In a window operator, a gear and the arm beneath it swing together on this pin, inside a slot in a zinc housing. Heights from the housing's underside are: a 5 mm hole through the floor from 1.5 to 4 mm, opening there into a 7 mm bore with a flat seat; the arm, with a 7.2 mm hole, from 5.5 to 9 mm; the gear, with a 7 mm ground bore, from 9 to 13 mm; and a roof with a 7 mm hole from 14 to 17 mm. The pin goes in from above and must stay for good, without squeezing the slot shut on the gear. Nothing may stand below the underside, which sits over a sill. A jammed window loads the gear sideways with 2,000 N. The place is damp, and the upper end shows; 50,000 a year.

The slot must stay open, so the pin is a shouldered rivet that clamps only the floor. Its 6.94 mm shoulder stands on the seat at 4 mm, and a 4.94 mm tail passes through the floor and is rolled over below. The domed head, 9.5 mm across, stands 0.1 mm clear of the roof, so riveting cannot pull the roof down.

The rolled tail is 1 mm thick and ends 0.5 mm above the underside. Its end is hollow with a 1 mm wall, so it rolls outward without swelling the shank in the zinc.

With 2,000 N at the gear's middle, and supports at about 3 and 15.5 mm, bending is 2,000 × 8 × 4.5 / 12.5 = 5,760 N·mm, or about 175 MPa in the shoulder.

Cold heading from C10C wire forms head, shoulder and tail, and leaves the steel soft enough to rivet. Zinc plating protects it, and the head is painted.

The model, in CadQuery:

```python
"""Pivot pin. z = 0 at the shoulder."""

import math

import cadquery as cq

BODY_H = 17
PIVOT_D = 7
RUN_PLAY = 0.06
PIVOT_HEAD_D, PIVOT_HEAD_H = 9.5, 2
TAIL_FLARE, TAIL_H, TAIL_WALL, TAIL_HOLLOW = 1, 1, 1, 1  # rolled tail
PIVOT_BOSS_Z = 1.5
PIVOT_SEAT_Z, PIVOT_HEAD_PLAY = 4, 0.1
PIVOT_GRIP = PIVOT_SEAT_Z - PIVOT_BOSS_Z
RIVET_HOLE = 5  # in the housing's floor, for the tail


def turned(*outline):
    """A round piece about z, from its outline of (radius, z)."""
    return cq.Workplane("XZ").polyline(outline).close().revolve(360, (0, 0, 0), (0, 1, 0))


def rivet_shank(hole, grip):
    """From z = 0 down through the grip, with its hollow tail rolled over."""
    shank = (hole - RUN_PLAY) / 2
    hollow, end = shank - TAIL_WALL, -grip - TAIL_H
    return (
        turned(
            (0, 0),
            (0, TAIL_HOLLOW - grip),
            (hollow, TAIL_HOLLOW - grip),
            (hollow, end),
            (shank + TAIL_FLARE, end),
            (shank + TAIL_FLARE, -grip),
            (shank, -grip),
            (shank, 0),
        )
        .faces("<Z")
        .edges()
        .fillet(0.7 * TAIL_H)
    )


shank, neck = (PIVOT_D - RUN_PLAY) / 2, BODY_H + PIVOT_HEAD_PLAY - PIVOT_SEAT_Z
crown, rim = (0, neck + PIVOT_HEAD_H), (PIVOT_HEAD_D / 2, neck + PIVOT_HEAD_H / 4)

# the domed head is a sphere centred on the axis
dome_h = crown[1] - rim[1]
dome_r = (rim[0] ** 2 + dome_h**2) / (2 * dome_h)
half_angle = math.asin(rim[0] / dome_r) / 2
dome_mid = (dome_r * math.sin(half_angle), crown[1] - dome_r * (1 - math.cos(half_angle)))

pin = (
    cq.Workplane("XZ")
    .moveTo(0, 0)
    .lineTo(shank, 0)
    .lineTo(shank, neck)
    .lineTo(PIVOT_HEAD_D / 2, neck)
    .lineTo(*rim)
    .threePointArc(dome_mid, crown)
    .close()
    .revolve(360, (0, 0, 0), (0, 1, 0))
    .union(rivet_shank(RIVET_HOLE, PIVOT_GRIP))
)

result = pin
```
